Between the two decks of a walking robot hangs a housing for a 21 kg battery and 3.5 kg of electrical units. Two a year are needed. Datum: the robot's middle, x across, y aft, in mm. The decks' undersides begin at x ±255 and have M6 threads at x ±273, y 5, 165, 315, 460. A separate plate closes the front at y −30, a door the rear at y 500. The battery, 400 × 250 and 212 high with its handles, needs M6 screws from below at (±170, 260 and 460); its side rails reach x ±236, with M6 at (±226, 260 and 410). Units take M4 from below at (−210, −60; 55), (−215, −95; 180), (±15; 15), (−9, 19; 170), (63, 117; 185), (155, 225; 195), (18, 62; 75), (140, 210; 120). Press-in standoffs need 4.2 holes at (95, 205; 5 and 65).

A trough with lips hangs from the decks without a frame of its own. Two folds make its floor and two its lips, all in one 3 mm sheet of 5052-H32, which folds well at the 4 mm inner radius used here. Laser cutting suits the outline at two a year.

The trough is 500 mm wide outside, which leaves 11 mm beside the battery's rails. Its floor lies 247 mm below the decks, so 35 mm stay free over the battery's handles for cables.

The battery's edges stand 47 mm from the side walls. Each carries 103 N: 103 × 47 = 4.8 N·m on a strip 250 mm long and 3 mm thick (375 mm³), or 13 MPa.

The lips reach out to x ±286 and take four M6 screws each. Both ends are left open for the plate and the door.

The model, in CadQuery:

```python
"""Cabinet. A folded trough that hangs under the decks by its lips. z points up, from 55 below the decks' undersides."""

import cadquery as cq

CLEAR = {3: 3.4, 4: 4.5, 5: 5.5, 6: 6.6, 8: 9, 16: 17}
FORK = dict(rise=40, base=15, length=78, holes=(62, 40), pin=12, cup=18, washer=26)  # a leg's fork under the deck; its rise and base give the height of the decks' undersides
DECK_Z = FORK["rise"] + FORK["base"]
CABINET_X, CABINET_Y, CABINET_Z, CABINET_T, CABINET_R, CABINET_LIP = 250, (-30, 495), -195, 3, 4, 36
CABINET_SCREWS = (5, 165, 315, 460)
HANGER_X = 273
BATTERY_AT = (0, 360)
BATTERY_HOLES = (340, 200)
RAIL_HOLES = [(226, 260), (226, 410)]
UNITS = {  # width, length and height; place on the cabinet's floor or on a wall above it; its screws' pitch across
    "Computer": ((190, 125, 60), (-135, 55), 150),
    "Converter": ((150, 70, 40), (-155, 180), 120),
    "Inertial unit": ((44, 44, 24), (0, 15), 30),
    "Safety relay": ((45, 90, 100), (5, 170), 28),
    "Contactor": ((70, 55, 65), (90, 185), 54),
    "Main fuse": ((90, 36, 35), (190, 195), 70),
    "Branch fuses": ((60, 40, 30), (40, 75), 44),
    "Brake contactors": ((90, 58, 58), (175, 120), 70),
    "Drive fuses": ((240, 70, 45), (-200, 130), 200),
    "Braking resistor": ((150, 40, 22), (-440, 170), 130),
    "Charge diode": ((90, 60, 35), (400, 130), 70),
}
WALL_UNITS = ("Drive fuses", "Braking resistor", "Charge diode")  # these stand on that wall, and need no holes in the floor
BOARD_AT = (150, 35)
BOARD_HOLES = (110, 60)
STANDOFF_D = 4.2


def both_sides(half):
    """An outline and its mirror image about x = 0."""
    return [*half, *[(-x, y) for x, y in half[::-1]]]


UNIT_SCREWS = {name: [(x + i * pitch / 2, y) for i in (-1, 1)] for name, (_, (x, y), pitch) in UNITS.items()}
CABINET_L = CABINET_Y[1] - CABINET_Y[0]
FLOOR_UNITS = [name for name in UNITS if name not in WALL_UNITS]
RAIL_SCREWS = [(i * x, y) for x, y in RAIL_HOLES for i in (-1, 1)]
BATTERY_SCREWS = [(BATTERY_AT[0] + i * BATTERY_HOLES[0] / 2, BATTERY_AT[1] + j * BATTERY_HOLES[1] / 2) for i in (-1, 1) for j in (-1, 1)]
STANDOFFS = [(BOARD_AT[0] + i * BOARD_HOLES[0] / 2, BOARD_AT[1] + j * BOARD_HOLES[1] / 2) for i in (-1, 1) for j in (-1, 1)]
FLOOR_HOLES = {CLEAR[4]: [hole for name in FLOOR_UNITS for hole in UNIT_SCREWS[name]], CLEAR[6]: BATTERY_SCREWS + RAIL_SCREWS, STANDOFF_D: STANDOFFS}

t, lip = CABINET_T, CABINET_X + CABINET_LIP
outer = [(CABINET_X, CABINET_Z), (CABINET_X - t, DECK_Z)]  # the outside of each bend
inner = [(CABINET_X, DECK_Z - t), (CABINET_X - t, CABINET_Z + t)]
cabinet = (
    cq.Workplane("XZ", origin=(0, CABINET_Y[1], 0))
    .polyline(both_sides([outer[0], inner[0], (lip, DECK_Z - t), (lip, DECK_Z), outer[1], inner[1]]))
    .close()
    .extrude(CABINET_L)
)
for corners, radius in ((outer, CABINET_R + t), (inner, CABINET_R)):
    cabinet = (
        cabinet.edges("|Y")
        .filter(lambda e: (round(abs(e.Center().x), 3), round(e.Center().z, 3)) in corners)
        .fillet(radius)
    )

cabinet = (
    cabinet.copyWorkplane(cq.Workplane("XY", origin=(0, 0, DECK_Z)))
    .pushPoints([(i * HANGER_X, y) for y in CABINET_SCREWS for i in (-1, 1)])
    .hole(CLEAR[6], t)
)
for d, centres in FLOOR_HOLES.items():
    cabinet = (
        cabinet.copyWorkplane(cq.Workplane("XY", origin=(0, 0, CABINET_Z + t)))
        .pushPoints(centres)
        .hole(d, t)
    )

result = cabinet
```
